Pressing this button on the side of a pipette's handle drives a steel rod down and throws off the tips.
- Datum: a step in the handle's side wall, with the plunger's axis as centre.
- Rod: 3 mm across, knurled over its top 6 mm, 16.5 mm from the centre, ending 6.5 mm above the datum. It must stay fixed to the button: a foot on its lower end meets a stop, and so ends the button's rise.
- A return spring, 5.2 mm outside, surrounds the rod and pushes up at datum level with 2.4 to 6.2 N.
- Travel is 10 mm, ended by the button itself on a ledge 22.5 mm below the datum.
- The handle's opening at the datum is a half ellipse, reaching 22.5 mm from the centre and 10.5 mm to each side. It narrows on the way down: its reach is 22.27 mm at 10 mm below the datum and 21.92 mm at the ledge.
- A lock lever's ring, 21.6 mm across, turns about the centre beside the button.
- Finger force up to 45 N; wiped with 70% ethanol.

The room left between the handle's wall and the lever's ring is a crescent, so the button is one: it reaches 22.0 mm from the centre and keeps 0.3 mm from the ring. It is moulded in PC-ABS and cored from below, with side walls of 1.0 to 1.65 mm.

The handle narrows downwards, and that sets the reach: fully pressed, a button of 22.2 mm would have only 22.27 − 22.2 = 0.07 mm left at the outer wall, less than the moulding tolerances, and might rub or stick. A reach of 22.0 mm leaves 0.27 mm. Below the datum the button tapers to 21.6 mm, which leaves 21.92 − 21.6 = 0.32 mm at the ledge.

A boss inside takes the rod in a 2.97 mm hole, 6.5 mm deep, as a light press. The finger's 45 N goes straight into the rod's end, so the press only has to keep the spring from lifting the button off the rod: 2.4 N all the time at rest, when the rod's foot is on its stop. New, it holds about 100 N (9.4 MPa on 58 mm² at a friction of 0.2), and a tenth of that would still do once the plastic has crept. The boss ends at the datum, and its face is the spring's seat.

The skirt hangs 12.5 mm below the datum. It meets the ledge after 22.5 − 12.5 = 10 mm, so no separate stop is needed. The top stands about 11 mm above the step along its inner edge, a little more than the travel, and slopes 6° down towards the outside. Its outer edge is rounded to 2 mm for the finger.

The part in build123d (millimetres):

```python
"""Ejector button."""

from math import cos, radians, sin
from build123d import *

LIGHT_GRIP = 0.03
BLOW_OUT = 3
EJECT = 10
STEP_X, STEP_Z = -12.7, 87.5
FLOOR = 2.5
STOP_FLANGE_H = 1.5
SEAT = FLOOR + BLOW_OUT + STOP_FLANGE_H
HIGH_EAR_Z = 58
LEVER_RING_D = 21.6
KEY_X, KEY_REACH, KEY_HALF, KEY_H, KEY_TILT, KEY_EDGE = -8, 22, 10.1, 10.6, 6, 2  # the reach clears the narrowing body by 0.27 when pressed
EJECTOR_X = -16.5
EJECTOR_D = 3
EJECTOR_Z0 = -2
EJECTOR_L = 96
KEY_WALL = 1.3
EJECTOR_SPRING = (0.5, 5.2, 14, 29, STEP_Z - SEAT - HIGH_EAR_Z)
UP = (Align.CENTER, Align.CENTER, Align.MIN)
CUT = Mode.SUBTRACT


def crescent(z, inset):
    """The ejector button's section: what the lever's ring leaves of the body's mouth."""
    with BuildSketch(Plane.XY.offset(z)) as section:
        Ellipse(KEY_REACH - inset, KEY_HALF - inset)
        with Locations((KEY_X - inset, 0)):
            Rectangle(40, 40, align=(Align.MIN, Align.CENTER), mode=CUT)
        Circle(LEVER_RING_D / 2 + 0.3 + inset, mode=CUT)
    return section.sketch


skirt = STEP_Z - SEAT - HIGH_EAR_Z - EJECT
with BuildPart() as p:
    loft([crescent(-skirt, 0.4), crescent(0, 0), crescent(KEY_H + 1, 0.15)], ruled=True)
    split(bisect_by=Plane((STEP_X, 0, KEY_H), z_dir=(-sin(radians(KEY_TILT)), 0, cos(radians(KEY_TILT)))), keep=Keep.BOTTOM)
    fillet(p.faces().sort_by(Axis.Z)[-1].edges().sort_by(Axis.X)[0], KEY_EDGE)
    loft([crescent(-skirt, KEY_WALL + 0.2), crescent(KEY_H - 2.8, KEY_WALL + 0.45)], mode=CUT)
    with Locations((EJECTOR_X, 0)):
        Cone(EJECTOR_SPRING[1] / 2, EJECTOR_SPRING[1] / 2 + 0.1, KEY_H - 2, align=UP)
        Cylinder((EJECTOR_D - LIGHT_GRIP) / 2, EJECTOR_Z0 + EJECTOR_L - STEP_Z, align=UP, mode=CUT)

result = p.part
```
